- Carries two gearmotors, back to back on one axle line, and two drive wheels of a small vehicle.
- Datum: the unit's middle; heights from the floor.
- Axle line: 50 mm up. The wheels' fixed hollow axles seat on faces 196 mm apart, and the wheels' middles stand 120 mm out.
- Gearmotor: 56 mm in diameter and 88 mm long behind its face; 32 mm pilot 5 mm long, 12 mm shaft 28 mm long, four M4 on a 42 mm circle.
- A yoke straddles it, 82 mm wide inside, with its underside at 86.5 mm. The frame rocks in it on two pins with 9 mm pilots, at 42 mm. Four M5 screw heads, 8.5 mm in diameter, hang 5 mm below the yoke's underside on a 38 mm circle, at 45° to the axle line.
- Four polyurethane pads that spring the rocking, 16 mm across by 10 mm, are glued to the frame's top at ±41 mm across and ±27.5 mm fore and aft.
- A sensor plate goes on the front with four M5, at ±48 and ±76 mm across, 38 mm up. Leads leave forward at 0 and ±42 mm, 64 mm up.
- Load: 275 N upward on each wheel.
- 400 a year.

Everything bolts to four upright faces, so I fold a box from one 3 mm S235 blank: a top, two cheeks and two walls, open below and at the corners. No weld pulls it out of true, and the pin holes are reamed in line after bending.

The gearmotors decide the cheeks. Inside they leave only 190 − 2 × 88 = 14 mm between them, so a 28 mm shaft can't be threaded through a closed hole. A 14 mm slot, open at the bottom, lets the shaft rise into place. The motor then moves 5 mm outward and its pilot enters the 32.3 mm bore.

Each wheel pulls 23.5 mm outside its cheek: 275 N makes 6.5 N m, over 64 × 3² / 6 = 96 mm³ at the top bend, or 67 MPa.

The walls stand 78 mm apart outside, which leaves 2 mm a side for bearings in the yoke. A 136 × 44 mm window in the top lets leads down and clears the yoke's screw heads; beside it, 11 mm of flat top is left each side for the 10 mm pads. Zinc protects the frame.

The part in build123d (millimetres):

```python
"""Drive frame."""

from math import acos, cos, radians, sin, tan
from build123d import *

CUT = Mode.SUBTRACT
SIDES = (1, -1)  # left, right
PLATE = 3
CLEAR = {3: 3.4, 4: 4.5, 5: 5.5, 6: 6.6}  # ISO 273 clearance holes
CLINCH = {3: (4.2, 6.3, 1.5), 4: (5.4, 7.9, 2), 5: (6.4, 8.7, 2), 6: (8.7, 11, 4)}  # hole, body, height
GROMMET_HOLE = 14
FRAME_X, FRAME_Y, FRAME_TOP, CHEEK_Z, FRAME_WALL_Z = 98, 39, 85, 22, 28
ROCKER_Z = 42
PIN_PILOT = 9
DUCT_Z = 64
DUCT_HOLE = 16
DRIVE_D = 100
DRIVE_Z = DRIVE_D / 2
GEAR_FACE = FRAME_X - PLATE
GEAR_L = 38
GEAR_PILOT = 32
SHAFT_D = 12
MOTOR_L = 30
LEAD_ANGLE = 20
MOTOR_X = GEAR_FACE - GEAR_L - MOTOR_L
LEAD_X, LEAD_Z = MOTOR_X + MOTOR_L / 2, DRIVE_Z + (FRAME_Y - PLATE / 2) * tan(radians(LEAD_ANGLE))
GEAR_SCREWS = [(21 * cos(radians(a)), 21 * sin(radians(a))) for a in range(45, 360, 90)]
CARRIER_SCREWS = [(s * x, 38) for s in SIDES for x in (48, 76)]


def at_z(z):
    return Plane.XY.offset(z)


def beside(points, gap):
    """The polyline that runs gap to the left of points."""
    ways = [(Vector(b) - Vector(a)).normalized() for a, b in zip(points, points[1:])]
    lefts = [Vector(-w.Y, w.X) for w in ways]
    pairs = zip(lefts[:1] + lefts, lefts + lefts[-1:])
    return [Vector(p) + (a + b) * (gap / (1 + a.dot(b))) for p, (a, b) in zip(points, pairs)]


def rounded_corner(a, b, c, r):
    """Start, middle and end of the arc of radius r that rounds the corner at b."""
    into, out = (b - a).normalized(), (c - b).normalized()
    half = acos(into.dot(out)) / 2
    return b - into * r * tan(half), b + (out - into).normalized() * r * (1 / cos(half) - 1), b + out * r * tan(half)


def folded(plane, points, t, r=None):
    """Section of folded sheet: one face runs through points, and the metal lies to its left."""
    r, near, far = r or t, [Vector(p) for p in points], beside(points, t)
    with BuildSketch(plane) as section:
        with BuildLine():
            for side in (near, far[::-1]):
                here = side[0]
                for a, b, c in zip(side, side[1:], side[2:]):
                    outside = (b - a).cross(c - b).Z > 0
                    bend = ThreePointArc(*rounded_corner(a, b, c, r + t * outside))
                    Line(here, bend @ 0)
                    here = bend @ 1
                Line(here, side[-1])
            Line(near[0], far[0])
            Line(near[-1], far[-1])
        make_face()
    return section.sketch


def channel(plane, half, base, tip, t):
    """U section, 2 x half wide outside, from its back at base to its edges at tip."""
    points = [(-half, tip), (-half, base), (half, base), (half, tip)]
    return folded(plane, points if tip > base else points[::-1], t)


def circles(plane, points, d):
    with BuildSketch(plane) as sketch:
        with Locations(*points):
            Circle(d / 2)
    return sketch.sketch


def windows(plane, points, w, h, r=0):
    with BuildSketch(plane) as sketch:
        with Locations(*points):
            RectangleRounded(w, h, r) if r else Rectangle(w, h)
    return sketch.sketch


relief = 2 * PLATE + 1
with BuildPart() as frame:
    extrude(channel(Plane.XZ, FRAME_X, FRAME_TOP, CHEEK_Z, PLATE), FRAME_Y - relief, both=True)
    extrude(channel(Plane.YZ, FRAME_Y, FRAME_TOP, FRAME_WALL_Z, PLATE), FRAME_X - relief, both=True)
    extrude(windows(at_z(FRAME_TOP), [(0, 0)], 136, 44, 8), -PLATE, mode=CUT)
    with BuildSketch(Plane.YZ):  # the gearbox's shaft comes up the slot, then its pilot enters the bore
        with Locations((0, DRIVE_Z)):
            Circle(GEAR_PILOT / 2 + 0.15)
            Rectangle(SHAFT_D + 2, DRIVE_Z, align=(Align.CENTER, Align.MAX))
            with Locations(*GEAR_SCREWS):
                Circle(CLEAR[4] / 2)
    extrude(amount=FRAME_X, both=True, mode=CUT)
    extrude(circles(Plane.XZ, [(0, ROCKER_Z)], PIN_PILOT), FRAME_Y, both=True, mode=CUT)
    extrude(circles(Plane.XZ, [(0, DUCT_Z)], DUCT_HOLE), FRAME_Y, mode=CUT)
    extrude(circles(Plane.XZ, CARRIER_SCREWS, CLINCH[5][0]), FRAME_Y, mode=CUT)
    extrude(circles(Plane.XZ, [(s * LEAD_X, LEAD_Z) for s in SIDES], GROMMET_HOLE), FRAME_Y, mode=CUT)

result = frame.part
```
